A drone's camera slides endways into a tilting drum, and this part closes that end and carries the idle pivot. Measure z along the tilt axis from the camera's middle, and x along the lens.

The drum is 33 mm across and ends at z 11.9. Its camera pocket, 19.4 wide, is open to that end and to the rear. A slot of the same width runs down its front to the lens, 15.6 across, and should be closed. The camera's side is at z 9.5, with M2 threads at x 6, ±4 mm across; the camera fills x −2 to 11. Behind it lies a rubber cable sleeve, 4 across and 4 long, centred on x −4, z 0; the drum holds its lower half.

The fixed cheek stands at z 14.9. An M3 pivot screw on the axis reaches in to z 11.1, clamps a 7 mm flange on this part, and comes out for repairs. Side knocks reach 50 N. Make 300 a year.

One part has to close, clamp and carry the pivot, and all that stands out from its disc points inwards. It therefore prints on its flat outer face in PETG, without supports.

The disc is 33 mm across and 2.4 thick, and stops 0.4 short of the cheek. A spigot 19 wide keys into the pocket with 0.2 a side and bears on the camera. A 0.2 seam to the drum stays open, so the two M2 screws really clamp the camera. Disc and spigot together are 5 thick, enough for a 4 mm long brass insert; a thread cut in plastic would wear with each repair. The screw heads sit below the face, clear of the cheek.

A jaw 7 wide reaches down behind the camera. Its 3.6 groove squeezes the cable's sleeve, and it stops 0.3 short of the cable's centre so that it never meets the drum's jaw. The tongue fills the front slot and is hollowed round the lens; its tips end where they are 0.9 thick, two printed beads.

CAD program (CadQuery, mm):

```python
"""Drum cap."""

import cadquery as cq

WIDTH = 48
NOSE_R = 16.5
RIGHT_CHEEK = 4
FORK_RIGHT = RIGHT_CHEEK - WIDTH / 2
LEAD_IN = 0.4  # chamfer at mouths and at edges on the printer's bed
PRINT_PLAY = 0.2  # a side, round a bought part in a printed pocket
CAMERA = 19
CAMERA_Y = -5.1
CAMERA_FRONT = 11
CAMERA_BACK = -2
CAMERA_SCREWS = [(6, -4), (6, 4)]  # along the lens and across it, in each side
CABLE_SLEEVE_L = 4
GRIP_D = 3.6  # squeezes the sleeve's wall by a fifth
GRIP_W = 7  # of the two jaws behind the camera
GRIP_OPEN = 0.3  # each jaw stops this short of the cable's centre, so that they never meet
GRIP_FRONT = CAMERA_BACK - PRINT_PLAY
GRIP_REAR = CAMERA_BACK - CABLE_SLEEVE_L
RIGHT_GAP = 0.4  # set by the pivot sleeve's flange
CAP_FACE = CAMERA_Y - FORK_RIGHT - RIGHT_GAP
CAP_T = 2.4
CAP_BACK = CAP_FACE - CAP_T
POCKET = CAMERA + 2 * PRINT_PLAY
POCKET_FRONT = CAMERA_FRONT + PRINT_PLAY
POCKET_REAR = -4.5  # behind this the drum is open between its two ends, for cable and air
TONGUE_REACH = 1  # its hollow end stands this much nearer the lens than the slot's round end
TONGUE_END = 3.5  # its two tips stop where they are two beads thick
SCREW_SEAT = CAP_FACE - 0.2  # heads of the camera's screws, either side of its middle
M2_CLEAR = 2.4
M2_SINK = 4.6
INSERT_D = 4  # M3 heat-set insert
ON_BASE = (True, True, False)
FROM_REAR = (False, True, False)

wide = POCKET - 2 * PRINT_PLAY
nose = cq.Workplane("XY").circle(NOSE_R).extrude(CAP_BACK)

cap = (
    cq.Workplane("XY", origin=(0, 0, CAP_BACK))
    .cylinder(CAP_T, NOSE_R, centered=ON_BASE)
    .edges(">Z")
    .chamfer(LEAD_IN)
)

# The spigot keys into the drum's pocket and bears on the camera
spigot = (
    cq.Workplane("XY", origin=(POCKET_REAR, 0, CAMERA / 2))
    .box(2 * NOSE_R, wide, CAP_BACK - CAMERA / 2, centered=FROM_REAR)
    .intersect(nose)
)

# Upper jaw: the cap's screws draw it down on the cable's sleeve
cable = (
    cq.Workplane("YZ", origin=(GRIP_REAR, 0, 0))
    .circle(GRIP_D / 2)
    .extrude(GRIP_FRONT - GRIP_REAR)
)
jaw = (
    cq.Workplane("XY", origin=(GRIP_REAR, 0, GRIP_OPEN))
    .box(GRIP_FRONT - GRIP_REAR, GRIP_W, CAP_BACK - GRIP_OPEN, centered=FROM_REAR)
    .faces("<Z")
    .edges("|Y")
    .chamfer(LEAD_IN)
    .cut(cable)
)

# The tongue closes the drum's slot up to the lens
hollow = (
    cq.Workplane("YZ", origin=(POCKET_FRONT, 0, -TONGUE_REACH))
    .circle(POCKET / 2)
    .extrude(NOSE_R)
)
tongue = (
    cq.Workplane("XY", origin=(POCKET_FRONT, 0, TONGUE_END))
    .box(NOSE_R, wide, CAMERA / 2 - TONGUE_END, centered=FROM_REAR)
    .intersect(nose)
    .cut(hollow)
)

cap = cap.union(spigot).union(jaw).union(tongue)

# Hole for the pivot's insert, and the camera's right screws
cap = (
    cap.faces(">Z")
    .workplane(origin=(0, 0, CAP_FACE))
    .pushPoints([(0, 0)])
    .cskHole(INSERT_D, INSERT_D + 2 * LEAD_IN, 90, depth=CAP_FACE - CAMERA / 2)
    .faces(">Z")
    .workplane(origin=(0, 0, CAP_FACE))
    .pushPoints(CAMERA_SCREWS)
    .hole(M2_SINK, depth=CAP_FACE - SCREW_SEAT)
    .faces(">Z")
    .workplane(offset=SCREW_SEAT - CAP_FACE, origin=(0, 0, CAP_FACE))
    .pushPoints(CAMERA_SCREWS)
    .cskHole(M2_CLEAR, M2_SINK, 90, depth=SCREW_SEAT - CAMERA / 2)
)

result = cap
```
